To empty a pool robot, the owner takes hold of its lid and lifts it out with the basket below. The same hold may also have to carry the whole robot, full of water: 200 N.

- It stands in a recess of the lid, with its floor at z 222. The recess is 72 mm wide at the nose, where its floor starts at x -104.5, and 90 at its rear end, x 20.4. It is open to the nose, and has a 1.5 mm radius round its floor.
- In that floor are 4.6 mm holes at x -70 and -28, y ±25. Posts of the basket stand below them.
- Wet fingers must find a hold from the front.
- It goes under water and mustn't keep air. It lies in the sun and is glossy like the lid.
- Yearly need: 40,000.

Heights count from the pool floor, x from midway between the axles toward the tail.

Fingers come from the front, so the piece is a raised band that ends in an open beak. The mouth slopes from x -104.5 at the foot to -112.5 at the beak. A cross wall at x -88 closes the hollow behind the fingertips.

The beak's height comes from the fingers: a grown one is some 12 to 16 mm thick. With the beak at z 234, the mouth would measure only 11.4 mm from the front edge of the recess's floor to the beak's underside. So the beak stands 10 mm higher, at z 244, and the crown runs nearly straight from there to x -70; that makes the mouth 20 mm. The beak's inner edge, from which up to 200 N hang on the fingers, has a 1 mm radius, as a sharp one would cut into them.

With the pull at x -105, the front screws carry at most 200 × 77 / 42 = 367 N, or 183 N each. Each boss is therefore 7.9 mm across at its foot and has a deep pilot hole for a 4.2 mm tapping screw, driven from below, so the top stays clean.

It is ASA, injection moulded with a 3 mm skin, 3.3 mm at the beak, and cross walls of 1.8 to 2.3 mm: stable in the sun, and glossy from a polished cavity. The crown climbs from 244 mm at the nose to 265 at the rear; the fingers gain depth from it only as far as the cross wall, where it is at 249. A 0.8 mm chamfer round the foot clears the recess's radius, and a 2.4 mm hole at the high rear end lets the air out of the closed hollow. The beak still keeps about 3 ml until the robot climbs, nose up.

The part in CadQuery (millimetres):

```python
"""Lid grip. Open under its beak, for the fingers."""

from math import hypot, radians, tan
import cadquery as cq

WALL = 3  # covers
RIB_DRAFT = 0.6
PILOT = {2.9: 2.3, 3.5: 2.8, 4.2: 3.3}  # holes for tapping screws
GRIP_FLOOR, GRIP_END, GRIP_BEAK, GRIP_HEEL = 222, 20, (-112.5, 244), -104.5  # the beak leaves the fingers a mouth of 20
BEAK_R = 1  # on the edge that bears on the fingers
GRIP_ROWS = [(-116, 243.3, 34), (-95, 247.5, 37), (-70, 252.6, 40), (-45, 259.2, 42), (-20, 263.4, 43.5), (3, 265, 44.5), (26, 265.2, 45)]  # x, crown, half width
GRIP_SCREWS, GRIP_CHAMFER = [(x, y) for x in (-70, -28) for y in (-25, 25)], 0.8
UP = (0, 0, 1)


def slope(angle):
    return tan(radians(angle))


def peg(at, d, length, draft):
    """A boss or a core pin: d across at its root, and narrower along its way."""
    return cq.Solid.makeCone(d / 2, d / 2 - length * slope(draft), length, cq.Vector(*at), cq.Vector(*UP))


def pilot(at, screw, depth):
    """The hole for a tapping screw, with its lead-in."""
    return peg(at, PILOT[screw] + 0.1, depth, RIB_DRAFT).fuse(peg(at, PILOT[screw] + 1, 0.8, 35))


def pad(at, length, width, height, draft):
    """A drafted rib, pocket or box: length x width at its root, the length along x."""
    less = 2 * height * slope(draft)
    return cq.Workplane("XY", origin=at).rect(length, width).workplane(offset=height).rect(length - less, width - less).loft(ruled=True)


def on_skin(body, point):
    return body.Shells()[0].distance(cq.Vertex.makeVertex(*point.toTuple())) < 0.01


def prism(outline):
    """An outline of (x, z) corners, right across the grip."""
    return cq.Workplane("XZ").polyline(outline).close().extrude(60, both=True)


def eased(rows, steps):
    """The rows with more between them, on curves that never overshoot."""
    rates = [[b - a for a, b in zip(p, q)] for p, q in zip(rows, rows[1:])]
    slopes = [rates[0], *([2 * a * b / (a + b) if a * b > 0 else 0 for a, b in zip(p, q)] for p, q in zip(rates, rates[1:])), rates[-1]]
    blend = lambda t, a, b, p, q: (1 + 2 * t) * (1 - t) ** 2 * a + t * (1 - t) ** 2 * p + t * t * (3 - 2 * t) * b + t * t * (t - 1) * q
    return [[blend(i / steps, *v) for v in zip(rows[k], rows[k + 1], slopes[k], slopes[k + 1])] for k in range(len(rates)) for i in range(steps)] + [rows[-1]]


def arched(poles):
    """A closed section: a smooth quadratic arch on its control polygon, and a straight foot."""
    joints = [poles[0], *((p + q) * 0.5 for p, q in zip(poles[1:-2], poles[2:-1])), poles[-1]]
    arcs = [cq.Edge.makeBezier([a, pole, b]) for a, pole, b in zip(joints, poles[1:-1], joints[1:])]
    outline = cq.Wire.assembleEdges([*arcs, cq.Edge.makeLine(poles[-1], poles[0])])
    return cq.Face.makeFromWires(outline).clean().outerWire()  # the arcs joined into one edge


def grip_body(inset=0):
    """The raised band along the lid."""
    sections = []
    for x, crown, half in eased(GRIP_ROWS, 2):
        top, w, foot = crown - inset * hypot(1, max(-x - 10, 0) / 210), half - inset, GRIP_FLOOR - 6 - inset
        side = [(w, foot), (w - 0.012 * (crown - 10 - foot), crown - 10), (w - 0.012 * (crown - 2 - foot), top - 1.6), (w - 7 + inset, top - 1), (w / 2.5, top)]
        sections.append(arched([cq.Vector(x, y, z) for y, z in side] + [cq.Vector(x, -y, z) for y, z in side[::-1]]))
    return cq.Solid.makeLoft(sections)


scoop_x, (beak_x, beak_z) = -88, GRIP_BEAK
outside, inside = grip_body(), grip_body(WALL)

# the hollow, less its cross walls and screw bosses
hollow = cq.Workplane(obj=inside)
for x, thick in ((scoop_x, 1.6), (GRIP_END, 3.4)):
    hollow = hollow.cut(pad((x, 0, GRIP_FLOOR - 12), thick, 120, 70, -RIB_DRAFT))
for x, y in GRIP_SCREWS:
    hollow = hollow.cut(cq.Workplane(obj=peg((x, y, GRIP_FLOOR - 12), 7.6, 70, -RIB_DRAFT)))

grip = cq.Workplane(obj=outside).cut(hollow)
grip = grip.cut(prism([(GRIP_HEEL, GRIP_FLOOR), (2 * beak_x - GRIP_HEEL, 2 * beak_z - GRIP_FLOOR), (-140, 250), (-140, 190), (60, 190), (60, 280),
                       (GRIP_END - 0.6, 280), (GRIP_END, GRIP_FLOOR)]))

foot = max(grip.faces("|Z").vals(), key=lambda face: face.Area()).outerWire()
rim = [e for e in foot.Edges() if e.Center().x > GRIP_END - 0.1 or on_skin(outside, e.positionAt(0.5))]
grip = grip.newObject(rim).chamfer(GRIP_CHAMFER)  # clears the radius in the lid's recess

mouth = [e for e in grip.edges().vals() if e.positionAt(0.5).x < GRIP_HEEL and on_skin(inside, e.positionAt(0.5))]
grip = grip.newObject(mouth).fillet(BEAK_R)  # the mouth's inner edge

for x, y in GRIP_SCREWS:
    grip = grip.cut(cq.Workplane(obj=pilot((x, y, GRIP_FLOOR), 4.2, 25 if x < -50 else 34)))
grip = grip.cut(cq.Workplane("XY", origin=(GRIP_END - 4.5, 0, 250)).circle(1.2).extrude(20))  # lets the air out as it sinks

result = grip
```
